- Front right corner post of a sheet cabinet; it carries shelves and a door. Depths run from its front face, widths from its outer side face, heights from the floor.
- Pans at both ends: inner faces at 89.2 and 1,218.8 mm. M6 screws enter both outer faces 28 mm from the corner, at 100, 129, 1,195 and 1,209 mm. The pan rims cover the front up to 137 and from 1,187 mm, and run round the corner with an inside radius of 17.5 mm.
- Door opening: begins 37.25 mm in.
- Two hinges: centred at 442 and 882 mm, each with M4 screws 22 mm apart, 11.7 mm deep.
- Shelves: front edge 48 mm deep; 4.2 mm tapping screws 11 mm in, adjustable by 25 mm from 166 to 1,091 mm.
- Side sheet: 3.2 mm rivets 28 mm deep, every 200 mm from 162 mm.
- A floor stiffener 20 mm high reaches to 11 mm from the side face.
- Load: 44 N per shelf screw, four shelves; 40 N door. 1,000 a year.

The loads are light: four shelf screws and the door add up to about 220 N. Thread grip and stiffness at the hinges settle the thickness, so the post is 1.5 mm DC01, laser cut, folded and powder coated.

One section serves every neighbour. The front leg ends at the opening and turns back 20 mm as a jamb for the hinges. The side leg is 48 mm deep and turns in 18 mm to meet the shelves. Between them the corner is rounded to 19 mm, formed in strokes on the brake.

Self-clinching nuts take the M6 and M4 screws, since the inside is hard to reach. The return has 38 holes of 3.3 mm at 25 mm pitch, into which the shelf screws cut their own thread.

Behind the pan rims the jamb is cut away to flat ears, with bend reliefs where it begins. A notch at the foot clears the floor stiffener.

The model, in OpenSCAD:

```openscad
// Right post.

$fn = 96;

HALF_W = 436;
CORNER_R = 19;
M4_CLINCH = 5.4;
M6_CLINCH = 8.7;
RIVET_HOLE = 3.5;
CASTER_H = 84;
PAD_T = 4;
BEAM_H = 20;
DOOR_W = 395;
DOOR_H = 1045;
DOOR_T = 0.8;
GAP = 2.5;
PITCH = 25;
JAMB_X = DOOR_W + 1.5 * GAP;
HALF_OPENING = DOOR_H / 2 + GAP;
RIB_T = 1.5;
PAN_T = 1.2;
BASE_H = 49;
TOP_H = 33;
BASE_Z = CASTER_H + PAD_T;
MID_Z = BASE_Z + BASE_H + HALF_OPENING;
TOP_Z = MID_Z + HALF_OPENING + TOP_H;
SCREW_IN = 28;
SCREW_EDGE = 8;
BASE_ROWS = [12, BASE_H - SCREW_EDGE];
TOP_ROWS = [11, TOP_H - SCREW_EDGE];
SCREW_Z = [for (h = BASE_ROWS) BASE_Z + h, for (h = TOP_ROWS) TOP_Z - h];
POST_T = 1.5;
POST_END = 2 * PAN_T;
POST_LEG = 48;
POST_RETURN = 18;
JAMB_D = 20;
PILOT_D = 3.3;  // holes for ST4.2 shelf screws at the 25 pitch of cabinet frames
PILOT_IN = 11;
PILOTS = 38;
RIVET_Z = [-500:200:500];
HINGE_Z = 220;
EYE_R = 2.6;
HINGE_HOLES = [-11, 11];
JAMB_HOLE = 12;
PIN_IN = DOOR_T + RIB_T - EYE_R;
SHELF_SCREW_H = 21;
SEAT_Z = 145;  // lowest shelf

leg = HALF_W - JAMB_X;
foot = BASE_Z + POST_END;
head = TOP_Z - POST_END;
bend = 2 * POST_T;  // outer radius of a fold
relief_z = HALF_OPENING + POST_T / 2;
eps = 0.01;

// Rounded outline of the post, moved inwards by inset.
module outline(inset) {
    hull() {
        for (p = [[-leg + bend, bend], [-bend, POST_LEG - bend], [-leg + bend, POST_LEG - bend]])
            translate(p) circle(bend - inset);
        // only the outer quarter, as the full circle is wider than the leg
        intersection() {
            translate([-CORNER_R, CORNER_R]) circle(CORNER_R - inset);
            translate([-CORNER_R, 0]) square(CORNER_R);
        }
    }
}

// Section of folded sheet, with the corner at the jamb still square outside.
module strip(lip) {
    difference() {
        union() {
            outline(0);
            translate([-leg, 0]) square(bend);
        }
        outline(POST_T);
        translate([-leg - 1, lip]) square([leg - POST_RETURN + 1, POST_LEG]);
    }
}

module hole(d) {
    circle(d = d, $fn = 32);
}

// Cuts an XZ sketch through the sheet that starts at y.
module cut_y(y) {
    translate([0, y + POST_T + eps, 0])
        rotate([90, 0, 0])
            linear_extrude(POST_T + 2 * eps) children();
}

// Cuts a YZ sketch from x over depth.
module cut_x(x, depth) {
    translate([x - eps, 0, 0])
        rotate([90, 0, 90])
            linear_extrude(depth + 2 * eps) children();
}

// Round-cornered post, with z from the floor.
difference() {
    translate([0, 0, foot]) linear_extrude(head - foot) strip(JAMB_D);

    cut_x(-POST_RETURN, POST_RETURN) {
        for (z = SCREW_Z) translate([SCREW_IN, z]) hole(M6_CLINCH);
        for (z = RIVET_Z) translate([SCREW_IN, MID_Z + z]) hole(RIVET_HOLE);
        // room for the base stiffener
        translate([POST_LEG - 3 * POST_T, foot - 1])
            square([3 * POST_T + 1, BEAM_H + 1]);
    }

    cut_y(POST_LEG - POST_T)
        for (i = [0:PILOTS - 1])
            translate([-PILOT_IN, SEAT_Z + SHELF_SCREW_H + PITCH * i]) hole(PILOT_D);

    // flat ears behind the rims
    for (rim = [[BASE_Z, BASE_H], [TOP_Z - TOP_H, TOP_H]])
        translate([-leg - 1, POST_T, rim[0]])
            cube([bend + 1, JAMB_D, rim[1]]);

    // round fold of the jamb, between the ears
    translate([0, 0, MID_Z - relief_z])
        linear_extrude(2 * relief_z)
            difference() {
                translate([-leg - 1, -1]) square(bend + 1);
                translate([-leg + bend, bend]) circle(bend);
            }

    cut_y(0) {
        for (z = SCREW_Z) translate([-SCREW_IN, z]) hole(M6_CLINCH);
        // bend reliefs
        for (s = [-1, 1])
            hull()
                for (x = [-2.5 * POST_T, 2.5 * POST_T])
                    translate([-leg + x, MID_Z + s * relief_z]) hole(POST_T);
    }

    cut_x(-leg, POST_T)
        for (s = [1, -1], z = HINGE_HOLES)
            translate([PIN_IN + JAMB_HOLE, MID_Z + s * HINGE_Z + z]) hole(M4_CLINCH);
}
```
